A round air gripper hangs below a lifting block, and this part connects them. Each machine has three, so 36 a year.

The block is 44 mm high with a Ø12 reamed bore right through. An M6 set screw enters from the side at half its height. The gripper's mounting face must be 46 mm below the part's seat under the block. In two places the seat touches the block, and a 22 mm long plain collar, bore 12, sits on the shank above it, held by an M4 set screw. In the third, an 8 mm spacer ring of bore 14 goes between seat and block, without a collar. One design must serve all three.

The gripper has a Ø30 body and a Ø8 shank, 10 long, with a flat for a set screw 5 mm from the mounting face. Its direction must be fixed relative to the block. A hand may knock the fingertips, 52 mm below the mounting face, with 100 N.

It is all round but for one flat, so it is turned from 303 stainless bar. That machines freely and needs no coating that would change the fit.

The foot is Ø30 × 46, matching the gripper's body. A Ø8 socket, 12 deep, takes the gripper's shank, and an M4 set screw in the foot's side bears on its flat. The 15 mm radius hides a 10 mm screw.

The shank is 11.97 mm, to slide in the reamed bore, and 70 long: block and collar need 66.

The milled flat is 0.5 deep and runs from 16 to 36 mm above the shoulder. The M6 screw meets it at 22 without the spacer and at 30 with it, so one flat clocks both versions.

The worst knock is with the spacer: 100 N × 106 mm on the Ø12 shank gives 10,600 / 168 = 63 MPa.

CAD program (CadQuery, mm):

```python
"""Stem."""

import cadquery as cq

SPIGOT_PLAY = 0.03
LEAD_IN = 0.5

STEM_L = 46
STEM_SHANK = 12
STEM_FLAT, GRIPPER_SHANK, GRIPPER_SCREW_Z, FLAT_DEPTH = (16, 36), (8, 10), 5, 0.5  # set screws on flats clock stem and gripper
STEM = dict(outside=[(30, -STEM_L, 0), (STEM_SHANK - SPIGOT_PLAY, 0, 70)])

(body_d, body_z0, body_z1), (shank_d, shank_z0, shank_z1) = STEM["outside"]

# every outer corner has its lead-in
body = (
    cq.Workplane("XY", origin=(0, 0, body_z0))
    .circle(body_d / 2)
    .extrude(body_z1 - body_z0)
    .edges("%CIRCLE")
    .chamfer(LEAD_IN)
)
shank = (
    cq.Workplane("XY", origin=(0, 0, shank_z0))
    .circle(shank_d / 2)
    .extrude(shank_z1 - shank_z0)
    .faces(">Z")
    .edges()
    .chamfer(LEAD_IN)
)
stem = body.union(shank)

flat = (
    cq.Workplane("XY", origin=(STEM_SHANK / 2 - FLAT_DEPTH, 0, STEM_FLAT[0]))
    .box(STEM_SHANK, 2 * STEM_SHANK, STEM_FLAT[1] - STEM_FLAT[0], centered=(False, True, False))
)
stem = stem.cut(flat)

# Reamed or bored holes with a lead-in.
stem = (
    stem.faces("<Z")
    .workplane(origin=(0, 0, -STEM_L))
    .hole(GRIPPER_SHANK[0], GRIPPER_SHANK[1] + 2 - 0)
    .faces("<Z")
    .edges(cq.selectors.RadiusNthSelector(0))
    .chamfer(LEAD_IN)
)

screw_hole = (
    cq.Workplane("YZ", origin=(0, 0, GRIPPER_SCREW_Z - STEM_L))
    .circle(4 / 2)
    .extrude(body_d)
)
stem = stem.cut(screw_hole)

result = stem
```
